This housing holds motor and gear of a robot joint, and carries the next link on a side port. Datum: the point where barrel axis z and port axis x cross.
- Gear unit: Ø110 pilot, seat at z = -29 facing -z, twelve M4 on Ø102.
- Front bearing plate: Ø92, from z = -29 to -24.
- Stator: Ø70, bonded, from z = -18 to 0.
- Rear bearing plate: Ø67 pilot, seat at z = 8, four M3 at radius 50, at 45° and every 90°.
- The turning output's seal begins at z = -64; within it, a Ø109 disc turns up to z = -59.
- Cap: its gasket, Ø116 outside and 3.5 wide, lies on a plane that crosses the axis at z = 37 and rises 21° toward the port. Its lip overhangs to Ø120.2.
- Port: the mating link has 16 teeth, 1.3 high, between radii 42.5 and 48, with its root plane at x = 67. The one toward +z is 9.4 wide at its root, the rest 6.4, all with 45° flanks. Clamps with 30° flanks grip a Ø96 rim, whose flank begins at x = 64.6, and reach in to Ø92; their cover needs a Ø116 shoulder at x = 60.5.
- Worst torque 218 N m. 12,000 a year.

Twelve thousand a year pays for a die, so I cast it in A380 and machine only the fits, faces and threads, with 0.3 mm of stock.

Gear, front plate, stator and rear plate need bores of 110, 92, 70 and 67 mm. They shrink in that order from the output end, so one setting bores them all and keeps motor and gear in line. A 3 mm wall remains round the gear.

The barrel's inner wall opens toward the cap as draft, from about 4.4 mm thick at its floor to 2.9 mm at the highest edge. Bosses carry the screws, and a rib ties each rear boss to the motor's cup.

On the port, the neck behind the clamp rim is the weakest section: Ø91 outside, Ø85 inside. At 218 N m in bending it sees 12 MPa. Behind it the thick shoulder is cored out. The tooth pockets reach 1.55 mm behind the root plane and the rim's face stands 0.3 mm back from it, so only the flanks bear.

The part in build123d (millimetres):

```python
"""Large housing."""

import math
from types import SimpleNamespace
from build123d import *

WRIST_DROP = 99.7  # axis 4 to axis 6
LARGE = SimpleNamespace(
    name="Large", r=58, wall=4, out=71, port=67, band=13, mouth=37,
    cap_corner=(57.3, 56.2, 68.5), cap_crown=(36, 58.8, 67.5), cap_fullness=2.2,  # radius, height opposite the port, height at it
    posts={45: 16, 135: 6, 225: 6, 315: 16}, post_r=50,  # cap screws: angle and top standoff
    seat=-29, seat_t=15, gear_d=110, gear_pcd=102, gear_n=12, gear_m=4, gear_t=22, brim_t=3, race_d=90,  # size 25 gear
    flex_d=63, spline_d=85, spline_t=10, spline_pcd=77, spline_n=16, cam_pcd=27, cam_m=3, cam_web=5,
    stator_d=70, stack=18, stator_top=0, coil=5, gap_d=51, rotor_bore=40, cup_r=39.5, rear=8,  # motor
    front_d=92, front_top=-24, front_bearing=(35, 47, 7), seal=(35, 45, 7), rear_bearing=(25, 37, 7), rear_body_r=37,
    shaft_bore=15, tail_d=22, flats=20.5, clip=(21, 1.2, 2.8), washer_d=32, star_d=32, sleeve_d=13, pin_r=26.5, pin_turn=270, lead_turn=90,
    bush_l=15, wave_t=0.5, spring_t=0.7, spring_h=0.95, ring_d=34, ring_seat=20, ring_turn=235, pole=1.5, sleeve_bearing=(12, 18, 4),
    board_r=53, guard_r=22, slots=(19, 15.5, 12), wire_r=48, bus_turn=37, tie_turn=205, bus_plug=(32, 10), motor_plug=36, brake_plug=(38, 243))
SMALL = SimpleNamespace(
    name="Small", r=38, wall=3.5, out=50, port=WRIST_DROP - 50, band=7.6, mouth=24,
    cap_corner=(37.6, 57.2, 55.5), cap_crown=(10, 58.5, 58.5), cap_fullness=3,
    posts={60: 6, 180: 6, 300: 6}, post_r=30,
    seat=-25, seat_t=11.5, gear_d=70, gear_pcd=64, gear_n=8, gear_m=3, gear_t=14, brim_t=2.4, race_d=54,  # size 14 gear
    flex_d=35.4, spline_d=50, spline_t=6, spline_pcd=44, spline_n=8, cam_pcd=15.2, cam_m=2, cam_web=3,
    stator_d=50, stack=8, stator_top=-2, coil=4, gap_d=35, rotor_bore=26, cup_r=28.5, rear=5,  # motor
    front_d=57, front_top=-17, front_bearing=(20, 32, 7), seal=(20, 26, 4), rear_bearing=(17, 26, 5), rear_body_r=26.5,
    shaft_bore=11, tail_d=14, flats=13.1, clip=(13.4, 1, 2.1), washer_d=20, star_d=22, sleeve_d=9, pin_r=21, pin_turn=240, lead_turn=120,
    bush_l=6, wave_t=0.3, spring_t=0.45, spring_h=0.65, ring_d=29, ring_seat=13, ring_turn=160, pole=1.28, sleeve_bearing=(8, 12, 3.5),
    board_r=33.8, guard_r=14, slots=(11,), wire_r=31, bus_turn=46.5, tie_turn=215, bus_plug=(19.5, 7.2), motor_plug=23.7, brake_plug=(26.5, 204))
SLANT = 21  # of the rear opening
SKIM = 0.3
FLOOR_T, RIB_W, BOSS_D, CORED, CAST_FILLET = 3, 2.5, 5.6, 42, 0.9
LEAD_IN = 0.5
STATOR_RIM = 1.5
FLANGE_T = 5  # output flange, front plate and rear plate
REAR_BODY = 9.5
REAR_LIP = 1.5
SLIDE_T = 0.5
SLEEVE_WALL, SLEEVE_PLAY = 1.5, 0.1  # the play, on radius, is that in its bush and for the adhesive in the flange
M3_DEPTH = 6.5
BRAKE_Z = 10.8
WASHER_T = 0.91
STAR_T = 1.9
DISCS = 3
WAVE_H = 1
SOLENOID_OUT = 2.5
RING_T, RING_GAP, TRACK_GAP, POLE_PAIRS = 4, 1.4, 3.6, 32  # a ring passes 0.5 over its sensor
RING_SINK = 0.8  # the shaft's shoulder stands so far inside the motor's ring, which leaves the circlip's groove its land (DIN 471)
BEARING_FLANGE = 0.8
LOW_POST, MID_POST = 20, 8
BOARD_Z, BOARD_T = FLANGE_T + LOW_POST, 1.6
GUARD_Z, GUARD_T = BOARD_Z + BOARD_T + MID_POST, 1.21
CAP_WALL = 2.2
RIM_IN = 10
NECK_IN = 12.5
BORE_IN = 15.5
RIM_T, FLANK, FACE_GAP = 2.4, 30, 0.3
TEETH = 16
TOOTH_W = 6.4
WIDE_TOOTH_W = 9.4
POCKET_H = 1.55
SPIGOT_D = 64
SPIGOT_L = 8.8
NECK_D = 69
NECK_SCREWS = 8
DOWEL_Z = 1
DOWEL_SLOT = 3.03
PITCH = {2: 0.4, 2.5: 0.45, 3: 0.5, 4: 0.7, 5: 0.8, 6: 1, 8: 1.25}
TAP_DRILL = {2: 1.6, 2.5: 2.05, 3: 2.5, 4: 3.3, 5: 4.2, 6: 5, 8: 6.8}
CLEARANCE = {2: 2.4, 2.5: 2.9, 3: 3.4, 4: 4.5, 5: 5.5, 6: 6.6, 8: 8.5}
UP = (Align.CENTER, Align.CENTER, Align.MIN)
DOWN = (Align.CENTER, Align.CENTER, Align.MAX)
FLIP = Rot(180, 0, 0)


def sin(degrees):
    return math.sin(math.radians(degrees))


def cos(degrees):
    return math.cos(math.radians(degrees))


def tan(degrees):
    return math.tan(math.radians(degrees))


def polar(r, degrees, *z):
    return (r * cos(degrees), r * sin(degrees), *z)


for size in (LARGE, SMALL):  # levels that follow from the sizes above
    size.end = SLIDE_T + size.band / 2 - size.out
    size.spline_top = size.seat - size.gear_t - 1
    size.gear_thread = 2 * size.gear_m + 1.2
    size.face = size.spline_top - size.spline_t
    size.stator_z = size.stator_top - size.stack
    size.spigot_r = size.stator_d / 2 - STATOR_RIM
    size.lead_r = (size.stator_d + size.gap_d) / 4
    size.seal_z = size.front_top - size.front_bearing[2] - 1 - size.seal[2]
    size.bearing_z = size.rear + REAR_BODY - REAR_LIP - WAVE_H - size.rear_bearing[2]
    size.star_z = size.rear + BRAKE_Z + WASHER_T
    size.clip_z = size.star_z + STAR_T + WASHER_T + DISCS * size.spring_h
    size.board_z = size.rear + BOARD_Z
    size.ring_z = size.board_z + BOARD_T + RING_GAP
    size.motor_ring_z = size.board_z - RING_GAP - RING_T
    size.ring_shoulder = size.motor_ring_z + RING_SINK
    size.sensor_r = POLE_PAIRS * size.pole / math.pi - TRACK_GAP / 2
    size.solenoid_r = size.pin_r + SOLENOID_OUT
    size.ring_bore = size.sleeve_d - 1
    size.flange_bore = size.sleeve_d + 2 * SLEEVE_PLAY
    size.sleeve_bore = size.sleeve_d - 2 * SLEEVE_WALL
    size.ferrule_seat = size.sleeve_bore + 0.5
    size.sleeve_foot = size.face - FLANGE_T
    size.guard_top = size.rear + GUARD_Z + GUARD_T
    size.sleeve_bearing_z = size.guard_top + BEARING_FLANGE - size.sleeve_bearing[2]
    size.sleeve_top = size.guard_top + 1.5
    size.cap_seats = {turn: size.guard_top + post + CAP_WALL for turn, post in size.posts.items()}
NECK_TURNS = [(k + 0.5) * 360 / NECK_SCREWS for k in range(NECK_SCREWS)]


def outline(points, plane=Plane.XZ):
    """A closed sketch through the points; a third number rounds that corner."""
    with BuildSketch(plane) as sketch:
        with BuildLine():
            Polyline(*[p[:2] for p in points], close=True)
        make_face()
        for x, y, radius in (p for p in points if len(p) == 3):
            fillet(sketch.vertices().sort_by_distance((x, y, 0))[0], radius)
    return sketch.sketch


def ring_points(inner_d, outer_d, low, high):
    return [(inner_d / 2, low), (outer_d / 2, low), (outer_d / 2, high), (inner_d / 2, high)]


def turned(points):
    with BuildPart() as body:
        revolve(outline(points), Axis.Z)
    return body.part


def tapped(m, depth):
    """A blind tapped hole down from z = 0, with its tap drill three pitches deeper."""
    core, drilled = TAP_DRILL[m] / 2, depth + 3 * PITCH[m]
    return turned([(0, 0), (m / 2, 0), (m / 2, -depth), (core, -depth), (core, -drilled), (0, -drilled - core / tan(59))])


def radial(r, turn, z):
    """A place on a round skin, with its z pointing outward."""
    return Rot(0, 0, turn) * Pos(r, 0, z) * Rot(0, 90, 0)


def side_port(x):
    return Location(Plane((x, 0, 0), x_dir=(0, 0, 1), z_dir=(1, 0, 0)))


def slanted(z, angle=SLANT):
    return Plane((0, 0, z), x_dir=(cos(angle), 0, sin(angle)), z_dir=(-sin(angle), 0, cos(angle)))


def rim_points(r, face=0, back=LARGE.band / 2):
    """A clamp rim under a skin of radius r, from its face back to the shoulder; the coupling's middle is z = 0."""
    root = RIM_T + (NECK_IN - RIM_IN) * tan(FLANK)
    return [(r - RIM_IN, -face), (r - RIM_IN, -RIM_T), (r - NECK_IN, -root), (r - NECK_IN, -back)]


def tooth_points(width, height):
    return [(-width / 2, 0), (width / 2, 0), (width / 2 - height, height), (height - width / 2, height)]


def teeth(r, height, past=0):
    """The coupling's V teeth, standing on z = 0; the one on +x is wider, so that it fits one way only."""
    with BuildPart() as crown:
        for k in range(TEETH):
            across = Plane(polar(r - BORE_IN - 2, k * 360 / TEETH, 0), x_dir=polar(1, k * 360 / TEETH + 90, 0), z_dir=polar(1, k * 360 / TEETH, 0))
            extrude(outline(tooth_points(TOOTH_W if k else WIDE_TOOTH_W, height), across), BORE_IN - RIM_IN + 3, dir=across.z_dir)
        revolve(outline(ring_points(2 * (r - BORE_IN - past), 2 * (r - RIM_IN + past), -1, 3)), Axis.Z, mode=Mode.INTERSECT)
    return crown.part


def cut_pocketed_rim(place, r, bore, rim):
    """Machines a clamp rim with its tooth pockets on the casting being built; both profiles begin at its face."""
    with Locations(place):
        add(turned([(0, bore[-1][1]), *bore[::-1], *rim, (r + 1, -LARGE.band / 2), (r + 1, 5), (0, 5)]), mode=Mode.SUBTRACT)
    with Locations(place * FLIP):
        add(teeth(r, POCKET_H, 0.5), mode=Mode.SUBTRACT)


def neck_points(deep):
    """The socket of a screwed coupling, from the floor of its bore round to the shoulder; the screws lie at z = 0."""
    end, bore = SMALL.band / 2, SPIGOT_D / 2
    return [(bore, -deep), (bore, end - LEAD_IN), (bore + LEAD_IN, end), (NECK_D / 2, end), (NECK_D / 2, -end)]


def dowel_slot():
    """It opens toward -x, at the neck's end."""
    with BuildSketch() as sketch, Locations((-1.25, 0)):
        SlotCenterToCenter(3.1, DOWEL_SLOT)
    return sketch.sketch


def cut_neck_holes(place):
    with Locations(*[place * radial(NECK_D / 2, turn, 0) for turn in NECK_TURNS]):
        Cylinder(CLEARANCE[3] / 2, 4, align=DOWN, mode=Mode.SUBTRACT)
    with Locations(place * radial(NECK_D / 2 - 4, 0, DOWEL_Z)):
        add(flat(dowel_slot(), 4), mode=Mode.SUBTRACT)


def branch(r, length):
    """The side port's skin, which flows into the barrel of the same radius and ends just under its surface."""
    start, rails = min(length - 1, r + 9), []
    for turn in range(-90, 270, 9):
        s, c = sin(turn), cos(turn)
        lift = math.hypot(s, 0.15 * c)
        mitre = Vector(r * lift, r * c, r * s)
        foot = mitre + Vector(-c * c, lift * c, lift * s).normalized() * (5.5 + 0.3 * r * (2 * s * c) ** 2 + 0.15 * r * c**8)
        sunk = (r - 0.3) / math.hypot(foot.X, foot.Y)
        rails.append((Vector(start, r * c, r * s), mitre, Vector(foot.X * sunk, foot.Y * sunk, foot.Z)))

    def hoop(points):
        halves = (points[:21], points[20:] + points[:1])
        return Wire([Edge.make_spline(h, [(0, h[1].Y, 0), (0, -h[-2].Y, 0)], parameters=list(range(21)), scale=False) for h in halves])

    hoops = [hoop([a * (1 - t) ** 3 + m * 3 * t * (1 - t) + b * t**3 for a, m, b in rails]) for t in (0, 0.15, 0.33, 0.55, 0.78, 1)]
    outer = hoop([Vector(length, a.Y, a.Z) for a, m, b in rails])
    inner = hoop([Vector(-0.3 * r, 0.8 * b.Y, b.Z) for a, m, b in rails])
    faces = [Face(outer), Face(inner)]
    for stretch in ([outer, hoops[0]], hoops, [hoops[-1], inner]):
        faces += Shell.make_loft(stretch).faces()
    return Solid(Shell(faces)).fix()


def port_bore(j):
    return j.r - BORE_IN if j is LARGE else SPIGOT_D / 2


def port_neck(j):
    """Radius and length of the side port's neck."""
    return (j.r - RIM_IN, j.band / 2 - FACE_GAP) if j is LARGE else (NECK_D / 2, j.band)


def housing_skin(j, port):
    """The casting's outside, with stock on its three ends."""
    neck, length = port_neck(j)
    with BuildPart() as skin:
        with Locations((0, 0, j.end - SKIM)):
            Cylinder(j.r, 3 * j.r, align=UP, rotation=(0, 0, 180))
        add(branch(j.r, port - j.band / 2 + SKIM))
        with Locations(side_port(port - j.band / 2 + SKIM)):
            Cone(neck + SKIM + relief(length), neck + SKIM, length, align=UP)
        split(bisect_by=slanted(j.mouth + SKIM), keep=Keep.BOTTOM)
    return skin.part


def relief(depth):
    """How much narrower a die's core is at this depth, on each side."""
    return round(math.sqrt(depth) / 6 + 0.1, 1)


def front_room(j):
    """Gear pocket, front plate recess and motor bore as cast."""
    steps = [(j.gear_d / 2, j.end, j.seat), (j.front_d / 2, j.seat, j.seat + FLANGE_T), (j.stator_d / 2, j.seat + FLANGE_T, j.stator_top), (j.spigot_r - SKIM, j.stator_top, j.rear + 2 * SKIM)]
    points = [p for r, low, high in steps for p in ((r - SKIM, low - SKIM), (r - SKIM - relief(high - low), high - SKIM, CAST_FILLET))]
    lead, middle, pitch = TAP_DRILL[j.gear_m] / 2 - 0.1, j.gear_pcd / 2 - 0.2, 360 / j.gear_n
    clear = math.degrees((j.gear_m + 2.5) / middle)
    with BuildPart() as room:
        revolve(outline([(0, j.end - SKIM), *points[:-1], points[-1][:2], (0, j.rear + SKIM)]), Axis.Z)
        with Locations((0, 0, j.seat - SKIM - 1)), PolarLocations(j.gear_pcd / 2, j.gear_n):
            Cone(lead, lead - 0.3, j.gear_thread + 2.5, align=UP)  # leads for the gear's screws
        with BuildSketch(Plane.XY.offset(j.seat - SKIM - 0.5)):  # pockets between them
            for turn in (k * pitch for k in range(j.gear_n)):
                SlotArc(Edge.make_three_point_arc(*[polar(middle, turn + a) for a in (clear, pitch / 2, pitch - clear)]), j.gear_m)
        extrude(amount=FLANGE_T + 0.5, taper=4)
    return room.part


def barrel_points(j):
    """The barrel's inner wall, from its floor up."""
    floor, top = j.seat + FLANGE_T + FLOOR_T, j.r + 4
    return [(j.r - j.wall - 0.4, floor), (j.r - j.wall - 0.4 + relief(top - floor), top)]


def rear_room(j):
    """The room round the motor's cup, with a boss for each screw and, in the large housings, a rib to each standoff."""
    (wall, floor), rim = barrel_points(j)
    top = j.rear + SKIM
    bosses = [(j.post_r, turn, top, BOSS_D) for turn in j.posts] + [(j.gear_pcd / 2, k * 360 / j.gear_n, j.seat + j.seat_t, BOSS_D + 1.5) for k in range(j.gear_n)]
    with BuildPart() as room:
        revolve(outline([(0, top), (j.cup_r, top), (j.cup_r + relief(top - floor), floor, 1.5), (wall, floor, 1.5), rim, (0, rim[1])]), Axis.Z)
        for r, turn, z, d in bosses:
            with BuildSketch(Plane.XY.offset(z)), Locations(Rot(0, 0, turn) * Pos(r + 5, 0)):
                SlotCenterToCenter(10, d)
            extrude(amount=floor - 1 - z, taper=-4 if z < 0 else -2.2, mode=Mode.SUBTRACT)
        for turn in j.posts if j is LARGE else ():
            with BuildSketch(Plane.XY.offset(top)), Locations(Rot(0, 0, turn) * Pos(j.cup_r, 0)):
                Rectangle(2 * (j.post_r - j.cup_r), RIB_W)
            extrude(amount=floor - 1 - top, taper=-2.2, mode=Mode.SUBTRACT)
    return room.part


def side_room(j, port):
    """The side port's bore, which passes over the gear pocket's wall; behind a clamp rim the shoulder is cored out."""
    shoulder, bore, sill = port - j.band / 2 + SKIM, port_bore(j) - SKIM, j.seat + j.seat_t + 1
    (neck, length), (wall, rim) = port_neck(j), barrel_points(j)
    with BuildPart() as room:
        if j is LARGE:
            root, skin = neck + SKIM + relief(length), j.r - j.wall + 1.5
            with Locations(side_port(shoulder)):
                add(turned([(root, 0), (skin, 0), (skin - relief(CORED), -CORED), (root + 0.012 * CORED, -CORED)]))
            Cylinder(j.r + 0.5, 2 * j.r, mode=Mode.SUBTRACT)
        with Locations(side_port(0)):
            Cone(bore - 0.012 * port, bore, shoulder + length, align=UP)
        revolve(outline([(0, j.end), (j.r + 0.5, j.end), (j.r + 0.5, sill, 1), (wall[0], sill + 1), (0, sill + 1)]), Axis.Z, mode=Mode.SUBTRACT)
        revolve(outline([(0, wall[1]), wall, rim, (0, rim[1])]), Axis.Z, mode=Mode.SUBTRACT)
    return room.part


def housing_bore_points(j):
    """Gear pilot, front plate recess, stator seat and rear plate pilot, all bored from the output end."""
    gear, front, stator, step = j.gear_d / 2, j.front_d / 2, j.stator_d / 2, j.seat + FLANGE_T
    return [(gear + LEAD_IN, j.end), (gear, j.end + LEAD_IN), (gear, j.seat), (front + LEAD_IN, j.seat), (front, j.seat + 1), (front, step), (stator + LEAD_IN, step),
            (stator, step + LEAD_IN), (stator, j.stator_top), (j.spigot_r, j.stator_top), (j.spigot_r, j.rear + 2)]


def port_depth(j):
    """How far behind the coupling's middle the side port is bored."""
    return 7 if j is LARGE else SPIGOT_L - j.band / 2 + 1


def flat(plan, thickness):
    with BuildPart() as part:
        extrude(plan, thickness)
    return part.part


j = LARGE
port = LARGE.port

with BuildPart() as part:
    add(housing_skin(j, port))
    for room in (front_room(j), rear_room(j), side_room(j, port)):
        add(room, mode=Mode.SUBTRACT)
    split(bisect_by=slanted(j.mouth), keep=Keep.BOTTOM)
    split(bisect_by=Plane.XY.offset(j.end), keep=Keep.TOP)
    revolve(outline([(0, j.end), *housing_bore_points(j), (0, j.rear + 2)]), Axis.Z, mode=Mode.SUBTRACT)
    with Locations((0, 0, j.rear)):
        Cylinder(j.r - j.wall - 0.3, 2 * SKIM, align=UP, mode=Mode.SUBTRACT)  # the rear plate's seat
        Cone(j.spigot_r, j.spigot_r + LEAD_IN, LEAD_IN, align=DOWN, mode=Mode.SUBTRACT)  # clears the root of its pilot
    with Locations(*[polar(j.post_r, turn, j.rear) for turn in j.posts]):
        add(tapped(3, M3_DEPTH), mode=Mode.SUBTRACT)
    with Locations(Pos(0, 0, j.seat) * FLIP), PolarLocations(j.gear_pcd / 2, j.gear_n):
        add(tapped(j.gear_m, j.gear_thread), mode=Mode.SUBTRACT)
    if j is LARGE:
        cut_pocketed_rim(side_port(port), j.r, [(port_bore(j), -FACE_GAP), (port_bore(j), -port_depth(j))], rim_points(j.r, FACE_GAP))
    else:
        with Locations(side_port(port)):
            add(turned([(0, -port_depth(j)), *neck_points(port_depth(j)), (j.r + 1, -j.band / 2), (j.r + 1, 10), (0, 10)]), mode=Mode.SUBTRACT)
        cut_neck_holes(side_port(port))

result = part.part
```
